In a four-pole hoist motor of 4.5 kW and 1380 rpm, this piece carries the rotor's induced current and must also help to cool the ends of the stator winding. The laminated core is a cone 120 mm long, 73 mm in radius at the drive end and 53 mm at the brake end, with 28 open slots 3.5 mm wide that start at a radius of 44 mm. Beyond the core, the winding heads are 34 mm long and begin 2 mm outside the core's radius; the end shields stand 40 mm off at the drive end and 50 mm off at the brake end, where a spring of 56 mm outside diameter sits on the shaft. The rotor slides 1.5 mm at each start, and 2000 are built a year.

Separate bars would need 56 joints to their end rings, so I die-cast bars and rings into the core in one shot of A380. The alloy conducts worse than pure aluminium, so slip and heating need a test. The bars fill the slots: 29 mm deep at the wide end, 9 mm at the narrow one. Each ring is 6.5 mm thick and starts at a radius of 43 mm, well clear of the spring. Its outer edge begins 0.5 mm inside the core's and tapers 2 mm further in, which keeps it off the winding and lets the die part. Fourteen wings on each ring, 16 mm high and 3.5 mm thick, stir the air under the winding heads. They end 22.5 mm from the core, short of both shields.

The model, in CadQuery:

```python
"""Hoist rotor cage. Stations run along z from the motor's mounting face toward the brake; the core's wide end is at 38."""

from math import radians, tan
import cadquery as cq

POCKET_DRAFT = 2

core = (38, 158)
cone = (73, 53)
bars = 28
bar_w = 3.5
cage_r = 43
ring = 6.5
wing = 16


def evenly(count, start=0):
    return [start + k * 360 / count for k in range(count)]


def half_section(*corners):
    """Radii and stations of a piece that is round about z."""
    return cq.Workplane("XZ").polyline(corners).close()


def lean(length, angle):
    return abs(length) * tan(radians(angle))


def ribs(angles, t, *corners):
    """Radial ribs with this side view, drafted from the station of its first corner to that of its last."""
    root, tip = corners[0][1], corners[-1][1]
    half = t / 2 - lean(tip - root, POCKET_DRAFT)
    drafted = (
        cq.Workplane("YZ")
        .polyline([(-t / 2, root), (t / 2, root), (half, tip), (-half, tip)])
        .close()
        .extrude(corners[1][0], both=True)
    )
    rib = half_section(*corners).extrude(t, both=True).intersect(drafted)
    return [rib.rotate((0, 0, 0), (0, 0, 1), angle) for angle in angles]


def rotor_slots():
    length = cone[0] - cage_r
    return (
        cq.Workplane("XY", origin=(0, 0, core[0]))
        .polarArray(cage_r + 1 + length / 2, 180 / bars, 360, bars)
        .rect(length, bar_w)
        .extrude(core[1] - core[0])
    )


def cage_wings():
    """They stand on both rings and stir the air round the ends of the winding."""
    wings, inner = [], cage_r + 1.5
    for face, way, r in zip(core, (-1, 1), cone):
        root, tip = face + way * ring, face + way * (ring + wing)
        wings += ribs(
            evenly(bars // 2, 360 / bars), bar_w,
            (inner, root), (r - 3, root), (r - 3.4, tip), (inner + 0.4, tip),
        )
    return wings


# The cone of the air gap
rotor_cone = half_section((0, core[0]), (cone[0], core[0]), (cone[1], core[1]), (0, core[1])).revolve()

part = rotor_slots().intersect(rotor_cone)

for face, way, r in zip(core, (-1, 1), cone):
    end = face + way * ring
    part = part.union(
        half_section((cage_r, face), (r - 0.5, face), (r - 2.5, end), (cage_r + 1, end)).revolve()
    )

for blade in cage_wings():
    part = part.union(blade)

result = part
```
